Two lamp arms of a ceiling operating light turn on this upright shaft. Heights are from its lower end.

- It is held in a 30 mm bore from 191 to 251 mm, by two opposite M6 screws at 202 mm. Seen from above, one of them stands 62° clockwise from the lower exit of the leads.
- Each arm's hub runs on two plain bushes, 30 mm bore and 15 mm long. They start at 98 and 163 mm for the upper hub, and at 3 and 68 mm for the lower.
- An M16 × 1.5 screw with 22 mm reach closes the lower end and carries the hubs.
- Two pairs of 2 mm leads come down the middle. One pair leaves at 130 mm, the other at 35 mm on the opposite side, through bushes for 7 mm holes.
- On the same sides, M6 stop screws with 10 mm heads seat 14 mm from the axis, at 184 and 89 mm.
- Load: 450 N down, and 340 N m of bending above the upper hub.
- 200 a year.

Bending decides the material. The worst section below the socket is at the upper stop screw, where its hole and seat leave a modulus of about 2,040 mm³: 340 N m gives about 170 MPa. I use 42CrMo4, bought quenched and tempered, which needs no heat treatment after machining.

The whole shank is one diameter, 29.95 mm, turned in one set-up on the tailstock. All four bushes and the upper socket then share one axis. The 0.05 mm of play comes off the shaft, so bushes and bore keep their standard 30 mm.

A 14 mm bore takes the four leads and leaves 8 mm of wall for the M6 threads, or 7 mm under the seats of the stop screws. At the bottom it opens into the M16 thread, 23 mm deep, which ends below the lower lead hole. The lead holes are countersunk to 13 mm, which sinks the flanges of their bushes below the running surface. The stop screws get flat spot faces, 11 mm across.

The part in CadQuery (millimetres):

```python
"""Spindle. z = 0 is the ceiling, 319 mm above the spindle's lower end."""

from math import cos, radians, sin
import cadquery as cq

COLUMN_L = 128
CROSS_Z = -117
CROSS_ANGLE = -62
SPINDLE_TOP = -68
SPINDLE_BORE = 14
END_THREAD = 16
END_THREAD_L = 22
SHAFT_D = 30
PLAY = 0.05
HUB_FLOAT = 1
RECESS_H = 12
STOP_HEAD_D = 10
STOP_SEAT_R = 14
LEAD_HOLE = 7
LEAD_BUSH_D = 9
HUB_L = 92
THRUST_T = 3
SPINDLE_LEAD_Z = -60
PITCH = {3: 0.5, 4: 0.7, 5: 0.8, 6: 1, 10: 1, 12: 1.5, 16: 1.5}
UPPER_HUB = -COLUMN_L - HUB_FLOAT
LOWER_HUB = UPPER_HUB - HUB_L - THRUST_T
SPINDLE_END = LOWER_HUB - HUB_L - THRUST_T
CROSS_TAP = STOP_TAP = 6


def polar(r, angle, z=0):
    return (r * cos(radians(angle)), r * sin(radians(angle)), z)


# (hub_top, home). Angles in plan: home is the middle of the hub's range.
SIDES = [(UPPER_HUB, 180), (LOWER_HUB, 0)]


def radial(r, angle, z):
    """A workplane at radius r, facing outwards."""
    return cq.Workplane(cq.Plane(origin=polar(r, angle, z), normal=polar(1, angle)))


d, tapped, core = SHAFT_D - PLAY, SPINDLE_END + END_THREAD_L + 1, END_THREAD - PITCH[END_THREAD]

# The turned piece, bored through and tapped at the lower end
result = (
    cq.Workplane("XZ")
    .polyline([
        (END_THREAD / 2, SPINDLE_END),
        (d / 2, SPINDLE_END),
        (d / 2, SPINDLE_TOP),
        (SPINDLE_BORE / 2, SPINDLE_TOP),
        (SPINDLE_BORE / 2, tapped + 4),
        (core / 2, tapped + 4),
        (core / 2, tapped),
        (END_THREAD / 2, tapped),
    ])
    .close()
    .revolve(360, (0, 0, 0), (0, 1, 0))
)
result = result.faces(">Z").edges().chamfer(0.5)
result = result.faces("<Z").edges(cq.selectors.RadiusNthSelector(-1)).chamfer(0.5)

# Tapped cross hole, through both walls
result = result.cut(radial(0, CROSS_ANGLE, CROSS_Z).circle(CROSS_TAP / 2).extrude(SHAFT_D, both=True))

for hub_top, home in SIDES:
    # Lead hole into the bore, countersunk
    lead_z = hub_top + SPINDLE_LEAD_Z
    sink_r = (LEAD_BUSH_D + 4) / 2 + 2
    sink = cq.Solid.makeCone(
        sink_r, 0, sink_r, pnt=cq.Vector(*polar(SHAFT_D / 2 + 2, home, lead_z)), dir=cq.Vector(*polar(-1, home))
    )
    result = result.cut(radial(0, home, lead_z).circle(LEAD_HOLE / 2).extrude(SHAFT_D))
    result = result.cut(cq.Workplane(obj=sink))

    # Tapped hole for the stop, with a spot face for its head
    stop_z = hub_top - RECESS_H / 2
    result = result.cut(radial(STOP_SEAT_R, home, stop_z).circle(STOP_HEAD_D / 2 + 0.5).extrude(3))
    result = result.cut(radial(0, home, stop_z).circle(STOP_TAP / 2).extrude(SHAFT_D))
```
